An arched cover runs along the deck of a dispensing robot under its moving table, and each of its sawn ends must be closed and carried; the cover is 82 mm wide and 3 mm thick, and its outside, an arc of 115.8 mm radius, peaks 25 mm above the deck; at both edges it turns straight down, in sides that end 12 mm above the deck. Taking y from the deck's front edge, the cover starts at 24.3 mm and has a countersunk M3 hole on its middle line at 29 mm, the deck has holes for M4 screws from below at y = 21 mm, 25 mm either side of the middle, and a slot with a wheel in it begins at 34 mm. The table's underside passes 29 mm above the deck, glue and cleaning cloths reach the piece, and with two per robot 600 are made a year.

I want a solid end that hides the saw cut and also carries the cover, so it is one block of aluminium 6061, milled from flat bar and anodised.

The visible part is 16 mm thick, from y = 8 to 24. It follows the cover's arc but stands 1.5 mm proud of it and 1 mm wider on each side, so the sawn edge never shows. Its top is then 26.5 mm above the deck and clears the table by 2.5 mm. A 5 mm bevel follows the arc along the front edge.

Behind it a ledge 10 mm long reaches under the cover and ends at y = 34, where the slot begins. The ledge has the arc of the cover's inside and is 0.3 mm narrower on each side, so the cover drops on. One M3 thread in it takes the cover's screw, and two M4 threads, 9 mm deep, hold the block from below the deck.

The model, in CadQuery:

```python
"""End block. Closes an end of the Y cover, and carries it on a ledge. z counts from the bench: the deck's top is at z = 102."""

import math
import cadquery as cq

BASE_TOP = 102
CROWN_HALF = 41
CROWN_EDGE = 119.5
CROWN_TOP = 127
CROWN_T = 3
END_BLOCK_Y, END_BLOCK_LEDGE, END_BLOCK_BEVEL = (8, 24), 10, 5
PITCH = {3: 0.5, 4: 0.7, 5: 0.8, 6: 1, 8: 1.25}
POINT = math.tan(math.radians(31))  # of a 118 degree drill


def tapped(size, depth):
    """The tool for a blind tapped hole, from its mouth at the origin up along Z."""
    pitch = PITCH[size]
    r, first = size / 2, round(size - pitch + 0.01, 1) / 2
    deep = depth + 1.6 * pitch
    return (
        cq.Workplane("XZ")
        .polyline([(0, 0), (r, 0), (r, depth), (first, depth), (first, deep), (0, deep + first * POINT)])
        .close()
        .revolve(360, (0, 0), (0, 1))
    )


END_BLOCK_SCREW = (25, 21)
CROWN_R = (CROWN_HALF ** 2 + (CROWN_TOP - CROWN_EDGE) ** 2) / 2 / (CROWN_TOP - CROWN_EDGE)
CROWN_AXIS = CROWN_TOP - CROWN_R
CROWN_SCREW_Y = END_BLOCK_Y[1] + END_BLOCK_LEDGE / 2


def crown(half, proud, foot, y, length):
    """A block under the Y cover's arc, raised by proud, from y on along Y."""
    r = CROWN_R + proud
    edge = CROWN_AXIS + math.sqrt(r ** 2 - half ** 2)
    return (
        cq.Workplane("XZ", origin=(0, y, 0))
        .moveTo(-half, foot)
        .lineTo(half, foot)
        .lineTo(half, edge)
        .threePointArc((0, CROWN_AXIS + r), (-half, edge))
        .close()
        .extrude(-length)
    )


END_BLOCK_PROUD = 1.5

front, back = END_BLOCK_Y
top = CROWN_AXIS + CROWN_R + END_BLOCK_PROUD

end = crown(CROWN_HALF + 1, END_BLOCK_PROUD, BASE_TOP, front, back - front).union(
    crown(CROWN_HALF - CROWN_T - 0.3, -CROWN_T, BASE_TOP, back, END_BLOCK_LEDGE)
)

bevel = (
    cq.Workplane("YZ")
    .polyline([(front, top - END_BLOCK_BEVEL), (front + END_BLOCK_BEVEL + 1, top + 1), (front, top + 1)])
    .close()
    .revolve(60, (0, CROWN_AXIS), (1, CROWN_AXIS))
    .rotate((0, 0, CROWN_AXIS), (0, 1, CROWN_AXIS), -30)
)
end = end.cut(bevel)

# deck
for x in (-END_BLOCK_SCREW[0], END_BLOCK_SCREW[0]):
    end = end.cut(tapped(4, 9).translate((x, END_BLOCK_SCREW[1], BASE_TOP)))

# cover
end = end.cut(
    tapped(3, 9).rotate((0, 0, 0), (1, 0, 0), 180).translate((0, CROWN_SCREW_Y, CROWN_TOP - CROWN_T))
)

result = end
```
